On a robot's elbow shaft one nut clamps the inner rings of two different bearing sets. This part passes the force from one set to the other. Distances run along the shaft from the end face of the first set.

- First set, at 0: inner ring 20 mm bore, about 25.4 mm over its shoulder.
- Second set, at 4.9 mm: inner ring 17 mm bore, 19.9 mm over its shoulder. Its seal and outer ring lie outside that and move relative to the shaft.
- The shaft is 17 mm in diameter here. Its 20 mm portion ends 0.5 mm inside the first ring.
- A fixed ring with a 33 mm bore surrounds the space from 0 to 4 mm.
- The full clamping force of an M17 × 1 nut passes through.
- 300 a year.

The two inner rings differ in size, so a plain sleeve will not do: one wide enough for the first would rub on the second's seal. I make it a stepped ring.

The first 3 mm are 24.5 mm in diameter and press squarely on the larger ring. The rest is 19.8 mm, just inside the smaller ring's 19.9 mm shoulder. The step leaves 1.9 mm of air before the second bearing's outer ring. The bore is 17.1 mm, an easy slide on the shaft, and the total length is 4.9 mm.

The large end clears the fixed ring by more than 4 mm.

Turned stainless 303 takes the clamping force on the thin end, where the wall is 1.35 mm, and does not rust against the bearings. The end faces are ground, because faces out of parallel would tilt the rings.

The part in FreeCAD (millimetres):

```python
"""Elbow collar."""

import FreeCAD as App
import Part
from FreeCAD import Vector

GAP = 2  # between links that pass each other
BELL_BEARING = (17, 26, 5, 28)  # F6803
FLANGE_T = 1.1
RETAINER_T = 4
BELL_SHOULDER = 19.8
ROD_WASHER_T = GAP - FLANGE_T
COLLAR_T = RETAINER_T + ROD_WASHER_T

b, r = BELL_BEARING[0] / 2 + 0.05, BELL_SHOULDER / 2
collar = Part.makeCylinder(12.25, 3)
collar = collar.fuse(Part.makeCylinder(r, COLLAR_T - 3, Vector(0, 0, 3)))
collar = collar.cut(Part.makeCylinder(b, COLLAR_T + 2, Vector(0, 0, -1)))

result = collar.removeSplitter()
Part.show(result)
```
